Outer wall of a bench thermo shaker with mains parts inside; 2,000 a year. Millimetres: x from the middle, y rearward, z above the bench.

- Bench space: 220 wide, 300 deep.
- It stands on a frame floor at z 8.5, with 4.2 mm tapping screws from below at (±83.5, -70) and (±83.5, 86). People lift the machine by this wall: 7.3 kg × 9.81 = 72 N.
- The top cover meets it at z 131 behind y -39, then along an arc through (y -78, z 96) to (-135, 63). At z 131 the cover is 193.4 wide. Its rim is 1.4 thick and 2 high.
- Six cover posts, 8.8 across, take 4.2 mm screws from below. They end at z 76 at (±77, -95), and at z 120 at (±83.5, -25) and (±83.5, 106).
- The frame's rear wall, 156 wide and up to z 122, carries connectors that stay reachable.
- Wiped with alcohol; must not feed a flame.

With mains inside, the plastic has to be flame retardant, so this is ABS V0, injection moulded with 3 mm walls. It is a ring, open above and below, 200 × 264 mm at its lower edge. The sides lean in by 1.5° and the front by 0.7°, so that it leaves the mould; that brings the width to the cover's 193.4 mm at the seam.

Four pillars carry the machine when it is lifted, 72 / 4 = 18 N each. Their feet have 3.3 mm pilot holes for the screws. Above the feet they are cored to 2 mm walls, because solid columns of 13 to 15 mm would sink. Ribs tie them to the sides.

Six cups take the cover's posts with at least 0.2 mm of play all round. A lip 1.4 mm thick and 1.8 mm high stands inside the cover's rim, so a drip running down outside runs on past the joint.

At the rear a notch 148 mm wide, up to z = 119, leaves the connectors free. The frame's wall overlaps its edges.

The part in CadQuery (millimetres):

```python
"""Housing."""

from functools import cache
from math import radians, tan
import cadquery as cq

WIDTH, FRONT, REAR, HEM_Z, DECK_Z = 200, -131, 133, 5, 136
WALL, DRAFT, FRONT_DRAFT, CORNER_R, BOW_R = 3, 1.5, 0.7, 26, 1000
NOSE_Y, NOSE_R = -35, 320  # ahead of here the sides curve in
SLOPE, KNEE_Z, KNEE_BLEND = 52, 69.5, 3.5
SEAM_Z, SEAM_CURVE = 131, [(-39, 131), (-78, 96), (-135, 63)]
NOTCH_W, NOTCH_Z = 148, 119  # for the rear wall of the chassis
LIP_T, LIP_H, LIP_PLAY = 1.4, 2, 0.2  # the housing's lip stands inside the cover's rim all round
POST_X, CUP_Z, TAP_PILOT = 83.5, 120, 3.3
PILLARS = [(s * POST_X, y, 0) for y in (-70, 86) for s in (-1, 1)]
CUPS = [(s * x, y, z) for x, y, z in ((77, -95, 76), (POST_X, -25, CUP_Z), (POST_X, 106, CUP_Z)) for s in (-1, 1)]
FOOT_H = 7
SHEET = 1.5
FLOOR_Z = FOOT_H + SHEET


def turned(*profile):
    """A solid of revolution about z, from points (radius, z)."""
    return cq.Workplane("XZ").polyline(profile).close().revolve(360, (0, 0, 0), (0, 1, 0))


def outline(z, inset):
    """Plan of the casing at height z. Above the knee the bowed front lies back along the slope."""
    lean = (z - HEM_Z) * tan(radians(DRAFT)) + inset
    rise = z - KNEE_Z + inset / 3
    rise = max(rise, 0) if abs(rise) >= KNEE_BLEND else (rise + KNEE_BLEND) ** 2 / (4 * KNEE_BLEND)
    front = FRONT + inset + (z - HEM_Z - rise) * tan(radians(FRONT_DRAFT)) + rise / tan(radians(SLOPE))
    half, rear = WIDTH / 2 - lean, REAR - lean
    x = half - (NOSE_Y - front) ** 2 / (2 * NOSE_R)
    y = front + x**2 / (2 * BOW_R)

    walls = [cq.Vector(*p, z) for p in ((half, NOSE_Y), (half, rear), (-half, rear), (-half, NOSE_Y))]
    left, middle, right = [cq.Vector(*p, z) for p in ((-x, y), (0, front), (x, y))]
    ahead = cq.Vector(0, -1, 0)
    plan = cq.Wire.assembleEdges(
        [cq.Edge.makeLine(a, b) for a, b in zip(walls, walls[1:])]
        + [
            cq.Edge.makeTangentArc(walls[-1], ahead, left),
            cq.Edge.makeThreePointArc(left, middle, right),
            cq.Edge.makeTangentArc(walls[0], ahead, right),
        ]
    )
    return plan.fillet2D(CORNER_R - lean, [v for v in plan.Vertices() if abs(v.Y - NOSE_Y) > 1])


@cache
def casing(inset=0):
    """The body of housing and cover, or with an inset the room inside it."""
    knee = KNEE_Z - inset / 3
    lower = cq.Solid.makeLoft([outline(z, inset) for z in (HEM_Z - inset, knee - KNEE_BLEND)], True)
    bend = cq.Solid.makeLoft([outline(z, inset) for z in (knee - KNEE_BLEND, knee, knee + KNEE_BLEND)])
    upper = cq.Solid.makeLoft([outline(z, inset) for z in (knee + KNEE_BLEND, DECK_Z - inset)], True)
    return cq.Workplane(obj=lower).union(bend).union(upper)


def below_seam(reach=200):
    return (
        cq.Workplane("YZ")
        .moveTo(*SEAM_CURVE[0])
        .threePointArc(SEAM_CURVE[1], SEAM_CURVE[2])
        .lineTo(-reach, SEAM_CURVE[2][1])
        .lineTo(-reach, HEM_Z - 1)
        .lineTo(reach, HEM_Z - 1)
        .lineTo(reach, SEAM_Z)
        .close()
        .extrude(reach, both=True)
    )


def within_lip(inset, rise):
    """All that lies inset inside the casing, up to rise over the seam."""
    return casing(inset).intersect(below_seam().translate((0, -rise, rise)))


def pillar_bore():
    return turned((0, FLOOR_Z + 15), (4.4, FLOOR_Z + 15), (5.5, DECK_Z), (0, DECK_Z))


def cup_bore():
    return turned((0, 0), (4.6, 0), (4.9, 16), (0, 16))


def make_housing():
    pillar = turned((0, FLOOR_Z), (4.3, FLOOR_Z), (4.5, FLOOR_Z + 12.5), (6.4, FLOOR_Z + 12.5), (7.5, DECK_Z), (0, DECK_Z))
    cup = turned((0, -WALL), (6.6, -WALL), (6.9, 16), (0, 16))
    posts = cq.Workplane("XY")
    for places, post, rib_h in ((PILLARS, pillar, 60), (CUPS, cup, 14)):
        for x, y, z in places:
            top = SEAM_Z + 1 + min(y - SEAM_CURVE[0][0], 0) * 0.8
            rib = cq.Workplane("XY", origin=(x * 1.1, y, top)).rect(16, 2.3).extrude(-rib_h, taper=0.55)
            posts = posts.union(rib).union(post.translate((x, y, z)))
    posts = posts.intersect(below_seam())

    housing = (
        casing()
        .intersect(below_seam())
        .union(within_lip(WALL - LIP_T, LIP_H - LIP_PLAY))
        .cut(casing(WALL).cut(posts))
    )

    notch = cq.Sketch().trapezoid(NOTCH_W, NOTCH_Z, 89).vertices(">Y").fillet(3)
    housing = housing.cut(
        cq.Workplane("XZ", origin=(0, REAR + 1, NOTCH_Z / 2)).placeSketch(notch).extrude(12)
    )

    pilot = turned(
        (0, FLOOR_Z), (TAP_PILOT / 2 + 0.08, FLOOR_Z), (TAP_PILOT / 2 - 0.08, FLOOR_Z + 16), (0, FLOOR_Z + 16)
    )
    for place in PILLARS:
        housing = housing.cut(pillar_bore().translate(place)).cut(pilot.translate(place))
    for place in CUPS:
        housing = housing.cut(cup_bore().translate(place))
        housing = housing.cut(cq.Workplane("XY", origin=place).cylinder(3 * WALL, 2.3))
    return housing


result = make_housing()
```
